- **Purpose:** carries and shields a depth camera that looks down behind an autonomous truck.
- **Datum:** centre of the camera's lens end, on its mounting face. "Up" is away from the view, along that face.
- **Camera:** 190 g, 96 mm wide, 74 mm long, 25 mm deep. Two M4 threads, 8 mm deep, at 22 mm to each side and 17 mm up. The lenses stand out 2 mm from the lens end, and their axes lie 12.5 mm behind the mounting face.
- **View:** 30° must stay clear on each side of the lens axis.
- **Supports:** two upright 3 mm sheets behind the plate, outer faces 114 mm apart, from 16 mm below the datum to 92 above.
- **Hazards:** knocks from passing goods and people's heads; indoors.
- **Yearly number:** 150.

The camera weighs next to nothing, so knocks and view set the shape. I use a flat plate of 3 mm DC01, laser cut and welded to the front edges of the two supports. It is 114 mm wide, flush with their outer faces, which covers the 96 mm camera with 9 mm to spare on each side.

It is 110 mm long and runs 18 mm past the camera at both ends. At the lens end that puts 16 mm of steel beyond the lenses, so a knock meets the plate first. Seen from the lens axis the plate's rear edge then lies atan(12.5 / 16) = 38° out, outside the 30° needed.

Two 4.5 mm holes match the camera's threads. An M4 × 8 screw leaves 5 mm in them. A 60 × 20 mm slot opens onto the camera's mounting face, 60 mm up. Corners have a 4 mm radius, and the plate is tumbled to take the sharp edges off at head height.

CAD program (OpenSCAD, mm):

```openscad
// Camera plate. The origin is the middle of its lower edge, on the front face, and y runs up; the brief's datum lies at (0, 18, -3).

$fn = 96;

bridge_t = 3;
camera_hood = 110;
camera_half = 57;
corner_r = 4;
slot_length = 60;
slot_width = 20;
slot_drop = 32;    // from the upper edge to the slot's middle
hole_x = 22;
hole_y = 35;
clear_m4 = 4.5;
eps = 0.01;

// A rectangle by its edges.
module span(xs, ys, radius = 0) {
    offset(r = radius)
        offset(delta = -radius)
            translate([xs[0], ys[0]])
                square([xs[1] - xs[0], ys[1] - ys[0]]);
}

module slot_overall(length, width) {
    hull()
        for (side = [-1, 1])
            translate([side * (length - width) / 2, 0])
                circle(d = width);
}

difference() {
    translate([0, 0, -bridge_t])
        linear_extrude(height = bridge_t)
            difference() {
                span([-camera_half, camera_half], [0, camera_hood], corner_r);
                translate([0, camera_hood - slot_drop])
                    slot_overall(slot_length, slot_width);
            }

    for (x = [-hole_x, hole_x])
        translate([x, hole_y, -bridge_t - eps])
            cylinder(d = clear_m4, h = bridge_t + 2 * eps);
}
```
